The spray tank of our drone needs a threaded neck under its floor, for a cap that carries the outlet hose. It stays on the tank for life and must never leak.

The tank is HDPE, with a flat floor 3.5 mm thick and a 50 mm hole. The cap has a 70 mm thread of 3 mm pitch, and its skirt ends 14 mm above the neck's rim when closed. A strainer basket for a 45 mm bore goes in from below and stands up through the neck, and its 49 mm flange lies against the rim. A sponge gasket of 50 x 66.5 mm lies around that flange. The rim must not hang more than 25 mm below the floor.

The liquid stands up to 0.5 m above it: farm chemicals, sometimes gritty. The cap comes off daily for cleaning. 300 a year.

"Never leak" rules out a gasketed joint that can work loose. I make the neck of HDPE like the tank and spin-weld it on. The weld face is the ring between 70 and 50 mm, about 1,900 mm². The liquid pushes on the closed hole with only 10 N or so, so the weld's width is there for tightness and for hands wrenching the cap.

A 49.9 mm spigot with a chamfered end enters the floor's hole and keeps the neck centred while it spins. Once welded, it must end level with the floor, so that no edge stands up inside to hold back the last of the liquid. The weld melts away about 1 mm at the shoulder and the neck sinks in, so a spigot of 3.5 mm, as long as the floor is thick, would stand up by about 1 mm. I therefore make the spigot 2.5 mm long and the neck 23 mm, which the weld brings down to 22 mm.

The welded neck is 22 mm long below the floor. The closed cap covers 14 mm of that, and 8 mm stays free for the weld's bead. The bore is 45 mm for the strainer, which leaves a broad flat rim for flange and gasket. At 300 a year I turn, bore and thread it on the end of thick tube and part it off; a mould with a thread wouldn't pay.

CAD program (FreeCAD, mm):

```python
"""Outlet neck before welding, drawn upside down: its rim lies at z = 0, the underside of the tank's floor, once welded, at z = -22."""

import FreeCAD as App
import Part
from FreeCAD import Vector

TANK_WALL = 3.5
TANK_FLOOR = 152
SUMP_MOUTH = 50
SUMP_D = 70
SUMP_END = 130
OUTLET_BORE = 45
WELD_STOCK = 1  # melts away at the shoulder


def turned(profile):
    """Revolves corners (diameter, z) about Z."""
    points = [Vector(d / 2, 0, z) for d, z in profile]
    face = Part.Face(Part.makePolygon(points + points[:1]))
    return face.revolve(Vector(0, 0, 0), Vector(0, 0, 1), 360)


SUMP_SEAT = SUMP_END - TANK_FLOOR
SUMP_OUTSIDE = [(SUMP_MOUTH - 1.1, SUMP_SEAT - TANK_WALL), (SUMP_MOUTH - 0.1, SUMP_SEAT - TANK_WALL + 0.5), (SUMP_MOUTH - 0.1, SUMP_SEAT - WELD_STOCK), (SUMP_D, SUMP_SEAT - WELD_STOCK), (SUMP_D, 0)]
SUMP_BORE = [(OUTLET_BORE, SUMP_SEAT - TANK_WALL), (OUTLET_BORE, 0)]

result = turned(SUMP_OUTSIDE + SUMP_BORE[::-1])
Part.show(result)
```
